A beam tying a slit valve's cylinder to its bonnet, on the switch side. x runs back from the bonnet, y out from the stem axis, z up.

- Bonnet: M8 threads at y 74, z ±27.5.
- Guide rail, 179 x 53.9 x 14: inner face y 42; screws M4 at x 78 and 160, z ±21.5.
- Cylinder block: flat at y 47 from x 180 to a shoulder at x 223; M6 threads at x 190 and 214, z ±27; key 38 wide, 0.2 play, with 6.5 radii where it meets the shoulder.
- Roller pin: ends at y 58, 23 mm hubs at y 56, moves x 90 to 157.5.
- Striker, 26 x 2, passes out at z 28.5, centre moving x 84.5 to 152.
- Guards: 2 thick, z ±32.9.
- Outside, y 65: M4 at x 105.7 and 130.8, z −6.9 and 2.1; M4 at x 110 and 170, z −19.5; M3 at x 62.5, z ±24.5.

Rail loads: 5.5 kN at x 17, 3.8 kN opposite at x 90. It must conduct to the earthed cover. 300 a year.

The two rail loads bend the beam most at x 17: 3.8 kN x 73 mm = 280 N m. A plate 18 thick and 70 high, less its rail pocket and guard grooves, takes that at about 26 MPa, so 6061 is ample. It is milled and nickel-plated, which keeps the surface conducting for the earth.

The rail lies in a pocket 9 deep and 54 wide, open toward the bonnet. A 26 mm channel goes 2.5 deeper to clear the pin's ends. The foot is 16 thick and stands 17 mm out to take the M8 screws. At the other end a fork 38.2 wide straddles the cylinder's key, cut 4.5 mm deeper than the key so that its corner radii stay clear.

The striker needs its own way out: a slot 6 x 99.5, which is 67.5 of travel, 26 of striker and 6 for the round ends. Guard grooves are 2.2 wide. Switches, clips and cover screw into tapped holes.

CAD program (CadQuery, mm):

```python
"""Slotted side plate.

The origin lies on the bonnet's face, level with the stem axis, in the outer face (the brief's y 65).
Here x runs toward the bonnet, so the plate lies at negative x; y is up and z points out.
Sizes ending in _X count from the bonnet's far face, BONNET_T beyond the origin.
"""

import cadquery as cq

THICK = 70
LIFT, CLAMP = 56.5, 11  # straight travel, then cam travel
STROKE = LIFT + CLAMP
FORK_PLAY = 0.2
EDGE = 0.5
SIDES = (-1, 1)
CLEAR = {3: 3.4, 4: 4.5, 5: 5.5, 6: 6.6, 8: 9}
CBORE = {4: 8, 5: 10, 6: 11, 8: 14}
BONNET_T = 22
BODY_W, PLATE_T, FOOT_T, FOOT_OUT = 130, 18, 16, 17
PLATE_L = 223
KEY_W, KEY_R, FORK_R = 38, 6.5, 4.5  # each plate is forked over a key on the cylinder block
FOOT_HOLES = (148, 55)
RAIL_L = 179
RAIL_W = 54
RAIL_R = 7
RAIL_SUNK = 9
RAIL_END = 5
RAIL_HOLES = [(x, s * 21.5) for x in (-78, -160) for s in SIDES]
LAP_HOLES = [(x, s * 27) for x in (-190, -214) for s in SIDES]
LAP_SINK = 6.5
SHOE_L = 24
CHANNEL_W, CHANNEL_H = 26, 2.5  # clears the ends of the roller pin
PIVOT_X = -BONNET_T - RAIL_END - SHOE_L / 2
GUARD_Z = 32.9
GUARD_GROOVE_W = 2.2
GUARD_GROOVE_H = 3
LEVER = 73  # pivot to cam roller
CAM_X = PIVOT_X - LEVER
YOKE_H = 55
CYL_X = -310
CYL_L = 108
LAP_Z = -BONNET_T - PLATE_L - CYL_X
COVER_SCREW_X, COVER_SCREW_Z = (-84.5, -256.5), 24.5
STRIKER_X = CAM_X + 5.5
STRIKER_W = 26
STRIKER_EDGE = 12
WAY_W = 6
WAY = (STRIKER_X - STROKE / 2 + BONNET_T, YOKE_H / 2 + 0.5)
WAY_L = STROKE + STRIKER_W + WAY_W
SWITCH_PRESSED = 14.4
SWITCH_LEAD = 1.2
SWITCH_Z = STRIKER_EDGE - SWITCH_PRESSED
TRAY_SLOTS = [(-20, -4.5), (-20, 4.5)]
SWITCH_X = {1: STRIKER_X - SWITCH_LEAD, -1: STRIKER_X - STROKE + SWITCH_LEAD}  # closed, open
TRAY_SCREWS = [(x + end * u, SWITCH_Z + v) for end, x in SWITCH_X.items() for u, v in TRAY_SLOTS]
COVER_SCREWS = [(x, s * COVER_SCREW_Z) for x in COVER_SCREW_X for s in SIDES]
TRUNK_Z, P_CLIP_X = -29, (-132, -192)
P_CLIP_REACH = 9.5
P_CLIP_SCREWS = [(x, TRUNK_Z + P_CLIP_REACH) for x in P_CLIP_X]


def rail_pocket():
    """Open toward the bonnet, on which the rail's end bears."""
    return (
        cq.Workplane("XY", origin=(RAIL_R - RAIL_L / 2, 0, -PLATE_T))
        .rect(RAIL_L + 2 * RAIL_R + 0.4, RAIL_W)
        .extrude(RAIL_SUNK)
        .edges("|Z")
        .fillet(RAIL_R)
    )


def plate_fork():
    return (
        cq.Workplane("XY", origin=(-PLATE_L, 0, 0))
        .rect(2 * (CYL_L - LAP_Z + FORK_R), KEY_W + FORK_PLAY)
        .extrude(-PLATE_T)
        .edges("|Z")
        .fillet(FORK_R)
    )


def pin_channel():
    return (
        cq.Workplane("XY", origin=(CAM_X - STROKE / 2 + BONNET_T, 0, -PLATE_T))
        .slot2D(STROKE + CHANNEL_W, CHANNEL_W)
        .extrude(RAIL_SUNK + CHANNEL_H)
    )


def make_side_plate():
    fork_mouth = cq.selectors.BoxSelector(
        (-PLATE_L - 1, -KEY_W / 2 - 1, -PLATE_T - 1),
        (-PLATE_L + 1, KEY_W / 2 + 1, 1),
    )
    foot = cq.Workplane("XY").moveTo(-FOOT_T / 2, 0).rect(FOOT_T, THICK).extrude(FOOT_OUT)
    guard_grooves = (
        cq.Workplane("XY", origin=(0, 0, -PLATE_T))
        .pushPoints([(-PLATE_L / 2, s * GUARD_Z) for s in SIDES])
        .rect(PLATE_L, GUARD_GROOVE_W)
        .extrude(GUARD_GROOVE_H)
    )
    foot_holes = (
        cq.Workplane("YZ")
        .pushPoints([(s * FOOT_HOLES[1] / 2, (FOOT_HOLES[0] - BODY_W) / 2) for s in SIDES])
        .circle(CLEAR[8] / 2)
        .extrude(-FOOT_T)
    )
    return (
        cq.Workplane("XY")
        .moveTo(-PLATE_L / 2, 0)
        .rect(PLATE_L, THICK)
        .extrude(-PLATE_T)
        .cut(plate_fork())
        .edges("|Z")
        .edges(fork_mouth)
        .fillet(KEY_R + EDGE)
        .union(foot)
        .cut(rail_pocket())
        .cut(pin_channel())
        .cut(guard_grooves)
        .pushPoints(RAIL_HOLES)
        .hole(4)
        .pushPoints(LAP_HOLES)
        .cboreHole(CLEAR[6], CBORE[6], LAP_SINK)
        .cut(foot_holes)
    )


way = cq.Workplane("XY").moveTo(*WAY).slot2D(WAY_L, WAY_W).extrude(-PLATE_T)
plate = make_side_plate().cut(way)
for m, places in ((4, TRAY_SCREWS + P_CLIP_SCREWS), (3, COVER_SCREWS[:2])):
    plate = plate.pushPoints([(x + BONNET_T, y) for x, y in places]).hole(m)

result = plate
```
